The lower shell of an 18 g toy quadcopter, 100,000 a year, carries a 21.2 x 16.2 x 6.2 mm pouch cell (underside 3.9 mm above the floor), four upright motors (6 mm cans, 14 mm long, undersides at 3.7 mm, on a 38 mm square) and an X-shaped board with its underside at 12.2 mm. An upper shell, 25 mm across its waist, meets it at 13 mm and has a lug outside each motor, 4.85 mm from the motor's axis, 48° wide and 1 mm high; four 1.4 x 5 mm screws with 2.7 mm heads, seated at 11.1 mm on a 26 mm square, pass up into that shell. Each motor has two 0.45 mm leads, leaving at right angles to the arm, and under it a soft foot with a 2.3 mm neck and a 4.4 x 0.5 mm flange, which brings up to 37 N in a fall.

The shell has to grip motors, spring over lugs and stay light, so it is injection moulded in PA6, which fills pod walls of 0.5 to 0.6 mm. The keel and the cage have a nominal wall of 0.9 mm.

- **Motors:** each stands on a ledge at 3.7 mm. Six ribs at 5.9 mm squeeze the 6 mm can, and two 0.8 mm grooves with funnels let the leads rise beside it.
- **Cell:** the cage is 22 x 17 mm inside, 0.4 mm clear of the pouch on each side.
- **Board:** the screw wells rise to 12.2 mm and carry it, so the screws clamp it directly over its supports.
- **Latches:** a loop on each pod has a 60° window for the 48° lug and catches 0.25 mm above it. Its sloped top edge leads the lug in.
- **Feet:** a 2.3 mm hole, funnelled from inside, lets each foot be pushed down through the floor.

Draft runs with the mould's opening, and shut-offs form windows and loops, so no slides are needed. The pods and the cage floor have windows.

CAD program (FreeCAD, mm):

```python
"""Belly shell."""

import math
import FreeCAD as App
import Part
from FreeCAD import Vector

MOTOR_PITCH = 38
POD_AT = MOTOR_PITCH / math.sqrt(2)
SCREW_PITCH = 26
SCREW_AT = SCREW_PITCH / math.sqrt(2)
ARMS = (-45, 45, 135, 225)
SEAM_Z = 13
WALL = 0.9
ROOT_BLEND = 0.3
DRAFT = 2
WAIST = 12.5
NECK_AT = 23
NECK = 3.4
ARM_END = 17
KEEL, BELLY_RIDGE = 6.8, 3.5
CROWN_BLEND, FULLNESS, RIM_LEAN = 10, 0.4, 0.005
LUG_R = 4.85
LUG_TOP = 14
CAGE_L, CAGE_W, CAGE_Z, CAGE_CORNER, CAGE_EDGE = 23.8, 18.8, 2.9, 1.2, 0.8
VENT_X, VENT_Y, VENT_WEB, VENT_PLATE, VENT_CORNER, VENT_HOLE, VENT_EDGE = 10.2, 7.6, 3.1, (12.4, 8.8), 0.8, 5.5, 0.3
CAGE_BLEND = 1
CUP_R, CUP_Z = 4.35, 9
CUP_BORE, POD_BORE, POD_GRIP = 7.2, 6.04, 4.5
POD_R, POD_SKIRT_Z, POD_Z = 3.65, 5.2, 2.4
FLOOR_R, FLOOR_TOP = 2.5, POD_Z + 0.7
DISH_D, DISH_DEPTH = 3.3, 0.15
RIB_AT, RIB_R, LEG_W = 3.4, 1, 2.3
GROOVE_AT, GROOVE_W, FUNNEL_AT, FUNNEL_R = 3.3, 0.8, 2.5, 1.4
LOOP_IN, LOOP_OUT, LOOP_Z, LOOP_TOP, LOOP_SPAN, LOOP_WINDOW, LOOP_SILL = 4.5, 5.15, 10.4, 15.3, 92, 60, 11
LOOP_CATCH, LOOP_CORNER = LUG_TOP + 0.25, 1
WELL_D, WELL_RIM_D, WELL_RIM_Z, WELL_SLOPE, SCREW_SEAT_Z = 3, 4.2, 8.4, 11, 11.1
SCREW_HOLE = 1.8
BOARD_T = 0.8
BOARD_Z = SEAM_Z - BOARD_T
MOTOR_D = 6
MOTOR_Z = 3.7
CRUSH_RIBS, CRUSH_D, CRUSH_SPAN, CRUSH_RAMP = 6, 5.9, 12, 0.5
FOOT_NECK = 2.3
LEAN = math.tan(math.radians(DRAFT))

ORIGIN = Vector(0, 0, 0)
X_DIR, Y_DIR, Z_DIR = Vector(1, 0, 0), Vector(0, 1, 0), Vector(0, 0, 1)


def pods(shape):
    """Copies of a shape at the four pods."""
    return [shape.translated(Vector(POD_AT, 0, 0)).rotated(ORIGIN, Z_DIR, arm) for arm in ARMS]


def screws(shape):
    """Copies of a shape at the four screws."""
    return [shape.translated(Vector(SCREW_AT, 0, 0)).rotated(ORIGIN, Z_DIR, arm) for arm in ARMS]


def turned(points, span=360, round_off=None):
    """A profile of (radius, height) turned about z, over a span centred on +x; round_off: (corner number, radius)."""
    corners = [Vector(r, 0, z) for r, z in points]
    if round_off:
        number, radius = round_off
        corner = corners[number]
        rest = corners[number + 1:] + corners[:number]
        ahead = (rest[0] - corner).normalize()
        back = (rest[-1] - corner).normalize()
        half = ahead.getAngle(back) / 2
        inward = (ahead + back).normalize()
        start = corner + ahead * (radius / math.tan(half))
        end = corner + back * (radius / math.tan(half))
        arc = Part.Arc(end, corner + inward * (radius / math.sin(half) - radius), start).toShape()
        wire = Part.Wire([arc] + Part.makePolygon([start] + rest + [end]).Edges)
    else:
        wire = Part.makePolygon(corners + corners[:1])
    return Part.Face(wire).revolve(ORIGIN, Z_DIR, span).rotated(ORIGIN, Z_DIR, -span / 2)


def drafted(centres, radius, z, height, draft):
    """A rounded prism that widens upward; centres: its corners' centres, anticlockwise, with equal turns."""
    turn = 360 / len(centres)
    sections = []
    for level, r in ((z, radius), (z + height, radius + height * math.tan(math.radians(draft)))):
        arcs = [Part.makeCircle(r, Vector(x, y, level), Z_DIR, k * turn, (k + 1) * turn) for k, (x, y) in enumerate(centres)]
        edges = []
        for arc, following in zip(arcs, arcs[1:] + arcs[:1]):
            edges += [arc, Part.makeLine(arc.Vertexes[-1].Point, following.Vertexes[0].Point)]
        sections.append(Part.Wire(edges))
    return Part.makeLoft(sections, True, True)


def upright(prism):
    """The edges of a prism that join its two ends."""
    return [e for e in prism.Edges if abs(e.Vertexes[0].Z - e.Vertexes[-1].Z) > 1e-4]


def side_line(inset):
    """The body's hollow side toward +y, as y over x, drawn in by inset; and how fast it spreads."""
    waist, neck = WAIST - inset, NECK - inset
    spread = ((NECK_AT + neck) ** 2 - 2 * waist**2) / (NECK_AT - neck) ** 2
    return (lambda x: math.sqrt(waist**2 + spread * x * x)), spread


def dome(crown, ridge, inset=0):
    """The X-shaped dome on z = 0: crown high in the middle and ridge high at the necks. One eighth is lofted, then mirrored round."""
    edge, spread = side_line(inset)
    waist, crown, ridge = edge(0), crown - inset, ridge - inset

    def height(x, y):
        r = math.hypot(x, y)
        fill = (waist**2 - y * y + spread * x * x) * (waist**2 - x * x + spread * y * y) / (waist**2 - (1 - spread) * r * r / 2) ** 2
        top = crown - (crown - ridge) * (math.hypot(r, CROWN_BLEND) - CROWN_BLEND) / (math.hypot(NECK_AT, CROWN_BLEND) - CROWN_BLEND)
        return top * ((max(fill, 0) + RIM_LEAN) ** FULLNESS - RIM_LEAN**FULLNESS) / ((1 + RIM_LEAN) ** FULLNESS - RIM_LEAN**FULLNESS)

    def rib(x, steps=12):
        fine = []
        for k in range(401):
            y = x + (edge(x) - x) * math.sin(k * math.pi / 800)
            fine.append(Vector(x, y, height(x, y)))
        run = [0]
        for a, b in zip(fine, fine[1:]):
            run.append(run[-1] + (b - a).Length)
        # points at equal steps along the rib
        points, i = [fine[0]], 0
        for k in range(1, steps):
            s = run[-1] * k / steps
            while run[i + 1] <= s:
                i += 1
            points.append(fine[i] + (fine[i + 1] - fine[i]) * ((s - run[i]) / (run[i + 1] - run[i])))
        points.append(Vector(x, edge(x), 0))
        first = (fine[1] - fine[0]).normalize() * (run[-1] / steps)
        last = (fine[-1] - fine[-2]).normalize() * (run[-1] / steps)
        # the poles of the cubic spline through the points with these end tangents, found by iteration
        poles = [points[0], points[0] + first * (1 / 3)] + points[1:-1] + [points[-1] - last * (1 / 3), points[-1]]
        for _ in range(40):
            for k in range(1, steps):
                before = 1 / 4 if k == 1 else 1 / 6
                after = 1 / 4 if k == steps - 1 else 1 / 6
                poles[k + 1] = (points[k] - poles[k] * before - poles[k + 2] * after) * (1 / (1 - before - after))
        curve = Part.BSplineCurve()
        curve.buildFromPolesMultsKnots(poles, [4] + [1] * (steps - 1) + [4], [float(k) for k in range(steps + 1)], False, 3)
        return curve.toShape()

    skin = Part.makeLoft([Part.Wire([rib(ARM_END * k / 12)]) for k in range(13)], False, False, False, 8).Faces[0]
    tip = max(skin.Edges, key=lambda e: e.CenterOfMass.x)
    foot, top = sorted((v.Point for v in tip.Vertexes), key=lambda p: p.z)
    end = Part.Face(Part.Wire([tip] + Part.makePolygon([foot, Vector(ARM_END, ARM_END, 0), top]).Edges))
    faces = []
    for face in (skin, end):
        for f in (face, face.mirror(ORIGIN, X_DIR)):
            faces += [f.rotated(ORIGIN, Z_DIR, turn) for turn in (0, 90, 180, 270)]
    rim = [e for f in faces for e in f.Edges if abs(e.CenterOfMass.z) < 1e-4]
    rim.sort(key=lambda e: math.atan2(e.CenterOfMass.y, e.CenterOfMass.x))
    faces.append(Part.Face(Part.Wire(rim)))
    shell = Part.Compound(faces)
    shell.sewShape()
    return Part.Solid(shell.Shells[0])


def junction(shape, low, high):
    """The edges in which a feature meets the dome between two radii, away from the seam."""
    edges = []
    for edge in shape.Edges:
        at = edge.CenterOfMass
        if low < math.hypot(at.x, at.y) < high and abs(at.z - SEAM_Z) > 0.01:
            freeform = [f for f in shape.ancestorsOfType(edge, Part.Face) if isinstance(f.Surface, Part.BSplineSurface)]
            if len(freeform) == 1:
                edges.append(edge)
    return edges


def cage(inset):
    """The cell cage as a drafted block up to the seam, drawn in by inset."""
    corner = max(CAGE_CORNER - inset, 0.5)
    x, y, z = CAGE_L / 2 - inset - corner, CAGE_W / 2 - inset - corner, CAGE_Z + inset
    block = drafted([(x, y), (-x, y), (-x, -y), (x, -y)], corner, z, SEAM_Z - z, DRAFT)
    return block.makeFillet(0.3 if inset else CAGE_EDGE, [e for e in block.Edges if abs(e.CenterOfMass.z - z) < 1e-4])


def vents(z, height):
    """Four L-shaped windows and a round hole in the cage floor."""
    web, plate_x, plate_y = VENT_WEB / 2, VENT_PLATE[0] / 2, VENT_PLATE[1] / 2
    outline = [(plate_x, web), (VENT_X, web), (VENT_X, VENT_Y), (web, VENT_Y), (web, plate_y), (plate_x, plate_y), (plate_x, web)]
    windows = []
    for side_x, side_y in ((1, 1), (-1, 1), (-1, -1), (1, -1)):
        wire = Part.makePolygon([Vector(side_x * x, side_y * y, z) for x, y in outline])
        window = Part.Face(wire).extrude(Vector(0, 0, height))
        windows.append(window.makeFillet(VENT_CORNER, upright(window)))
    windows.append(Part.makeCylinder(VENT_HOLE / 2, height, Vector(0, 0, z)))
    return windows


def belly_skin():
    """The belly's outside up to the seam: the keel, the cell cage, four screw wells and four ribbed pods."""
    pod = turned([(0, POD_Z), (POD_R - 0.12, POD_Z), (POD_R, CUP_Z), (CUP_R - 0.15, CUP_Z + 0.25), (CUP_R, SEAM_Z), (0, SEAM_Z)], round_off=(3, 0.7))
    # four windows leave a cross-shaped floor on four legs
    base, tall = Vector(0, 0, POD_Z), POD_SKIRT_Z - POD_Z
    gap = 2 * RIB_R - 0.3
    ring = Part.makeCylinder(POD_R + 1, tall, base).cut([
        Part.makeCylinder(FLOOR_R, tall, base),
        Part.makeBox(4 * POD_R, LEG_W, tall, Vector(-2 * POD_R, -LEG_W / 2, POD_Z)),
        Part.makeBox(gap, 4 * POD_R, tall, Vector(-gap / 2, -2 * POD_R, POD_Z)),
    ])
    pod = pod.cut([window.makeFillet(0.3, upright(window)) for window in ring.Solids])
    # two round ribs, in which the motor's leads rise
    rib = turned([(0, POD_Z), (RIB_R, POD_Z), (RIB_R + 0.1, BOARD_Z), (0, BOARD_Z)])
    pod = pod.fuse([rib.translated(Vector(0, y, 0)) for y in (RIB_AT, -RIB_AT)]).removeSplitter()
    # a shallow dish, in which the foot's shoulder bears
    pod = pod.cut(Part.makeCone(DISH_D / 2, DISH_D / 2 - DISH_DEPTH, DISH_DEPTH, base))

    # the rim of a screw well slopes with the arm
    rim = turned([(0, WELL_RIM_Z - 1), (WELL_RIM_D / 2 - LEAN, WELL_RIM_Z - 1), (WELL_RIM_D / 2 + 2 * LEAN, SCREW_SEAT_Z), (0, SCREW_SEAT_Z)])
    below = Part.makeBox(20, 20, 10, Vector(-10, -10, -10)).rotated(ORIGIN, Y_DIR, -WELL_SLOPE)
    rim = rim.cut(below.translated(Vector(0, 0, WELL_RIM_Z)))
    rim = rim.makeFillet(0.2, min(rim.Faces, key=lambda f: f.CenterOfMass.z).Edges)

    skin = dome(KEEL, BELLY_RIDGE).rotated(ORIGIN, X_DIR, 180).translated(Vector(0, 0, SEAM_Z))
    skin = skin.fuse(cage(0)).removeSplitter()
    skin = skin.makeFillet(CAGE_BLEND, junction(skin, 0, SCREW_AT - 2))
    # the vents' outer edges are rounded
    skin = skin.cut(vents(CAGE_Z, WALL / 2))
    mouths = []
    for edge in skin.Edges:
        at = edge.CenterOfMass
        if abs(at.z - CAGE_Z) < 1e-4 and abs(at.x) < VENT_X + 0.1 and abs(at.y) < VENT_Y + 0.1:
            mouths.append(edge)
    skin = skin.makeFillet(VENT_EDGE, mouths)
    skin = skin.fuse(pods(pod)).removeSplitter()
    skin = skin.fuse(screws(rim)).removeSplitter()
    well = turned([(0, WELL_RIM_Z - 2), (WELL_D / 2 + 3 * LEAN, WELL_RIM_Z - 2), (WELL_D / 2, SCREW_SEAT_Z), (0, SCREW_SEAT_Z)])
    return skin.cut(screws(well))


def crush_ribs():
    """Ribs that grip a motor's can and ramp in at the top; two stand on its ledge, the other four start above the pod's windows."""
    crest, back, top = CRUSH_D / 2, MOTOR_D / 2 + 0.2, MOTOR_Z + POD_GRIP + CRUSH_RAMP
    rib = turned([(crest, MOTOR_Z), (back, MOTOR_Z), (back, top), (MOTOR_D / 2 + 0.1, top), (crest, top - CRUSH_RAMP)], CRUSH_SPAN)
    return [rib.rotated(ORIGIN, Z_DIR, 360 * k / CRUSH_RIBS) for k in range(CRUSH_RIBS)]


def belly_room():
    """All that is hollowed out of the belly from above."""
    # from below: the foot's hole, the room for its flange, the motor's ledge, its bore, the cup and the board's seat
    seat = turned([(0, POD_Z - 1), (FOOT_NECK / 2, POD_Z - 1), (FOOT_NECK / 2, FLOOR_TOP - 0.25), (FOOT_NECK / 2 + 0.25, FLOOR_TOP), (FLOOR_R + 0.04, FLOOR_TOP), (FLOOR_R + 0.08, MOTOR_Z),
                   (POD_BORE / 2, MOTOR_Z), (POD_BORE / 2 + 0.05, CUP_Z + 0.2), (CUP_BORE / 2 - 0.03, CUP_Z + 1.3),
                   (CUP_BORE / 2 + 0.03, BOARD_Z), (LOOP_IN + 0.1, BOARD_Z), (LOOP_IN + 0.15, SEAM_Z), (0, SEAM_Z)])
    seat = seat.fuse(turned([(2, LOOP_SILL), (LOOP_IN, LOOP_SILL), (LOOP_IN, SEAM_Z), (2, SEAM_Z)], LOOP_WINDOW)).removeSplitter()
    seat = seat.cut(crush_ribs())
    # grooves for the leads
    groove = drafted([(0, GROOVE_AT), (0, -GROOVE_AT)], GROOVE_W / 2, MOTOR_Z - 0.2, SEAM_Z - MOTOR_Z + 0.2, DRAFT / 3)
    seat = seat.fuse(groove).removeSplitter()
    # a funnel leads from the cup into each groove
    funnel = turned([(0, CUP_Z - 1), (GROOVE_W / 4, CUP_Z - 1), (FUNNEL_R, CUP_Z + 1.1), (FUNNEL_R + 0.04, SEAM_Z), (0, SEAM_Z)])
    funnel = funnel.translated(Vector(-FUNNEL_AT, 0, 0))
    seat = seat.fuse([funnel.rotated(ORIGIN, Z_DIR, turn) for turn in (90, 270)]).removeSplitter()

    room = dome(KEEL, BELLY_RIDGE, WALL).rotated(ORIGIN, X_DIR, 180).translated(Vector(0, 0, SEAM_Z))
    room = room.fuse(cage(WALL)).removeSplitter()
    # the wells rise to carry the board
    well = turned([(0, WELL_RIM_Z - 1), (WELL_RIM_D / 2 + 0.25, WELL_RIM_Z - 1), (WELL_RIM_D / 2 + 0.1, BOARD_Z), (0, BOARD_Z)], round_off=(2, 0.5))
    room = room.cut(screws(well))
    room = room.makeFillet(ROOT_BLEND, junction(room, SCREW_AT - 2, SCREW_AT + 2))
    hole = Part.makeCylinder(SCREW_HOLE / 2, BOARD_Z - SCREW_SEAT_Z + 0.6, Vector(0, 0, SCREW_SEAT_Z - 0.5))
    room = room.fuse(screws(hole))
    room = room.fuse(pods(seat)).removeSplitter()
    return room.fuse(vents(CAGE_Z - 0.2, WALL + 0.4)).removeSplitter()


def latch_loop():
    """The loop on a pod's outside that snaps over the canopy's lug; its top edge is the lead-in."""
    loop = turned([(CUP_R - 0.6, LOOP_Z), (CUP_R - 0.3, LOOP_Z), (LOOP_OUT - 0.05, LOOP_SILL + 0.6), (LOOP_OUT, BOARD_Z), (LOOP_OUT - 0.04, LOOP_TOP), (LUG_R + 0.05, LOOP_TOP),
                   (LOOP_IN, LOOP_TOP - 0.8), (LOOP_IN - 0.03, BOARD_Z), (CUP_R - 0.6, BOARD_Z)], LOOP_SPAN)
    loop = loop.cut(turned([(2, LOOP_Z - 1), (LOOP_OUT + 1, LOOP_Z - 1), (LOOP_OUT + 1, LOOP_CATCH), (2, LOOP_CATCH)], LOOP_WINDOW))
    size = 2 * LOOP_CORNER - 0.1
    for side in (1, -1):
        corner = Part.makeBox(LOOP_OUT + 1, size, size, Vector(0, -size / 2, LOOP_TOP - size / 2))
        corner = corner.cut(Part.makeCylinder(LOOP_CORNER + 0.05, LOOP_OUT + 1, Vector(0, -side * LOOP_CORNER, LOOP_TOP - LOOP_CORNER), X_DIR))
        loop = loop.cut(corner.rotated(ORIGIN, Z_DIR, side * LOOP_SPAN / 2))
    return loop


belly = belly_skin().cut(belly_room())
belly = belly.fuse(pods(latch_loop())).removeSplitter()

result = belly
Part.show(result)
```
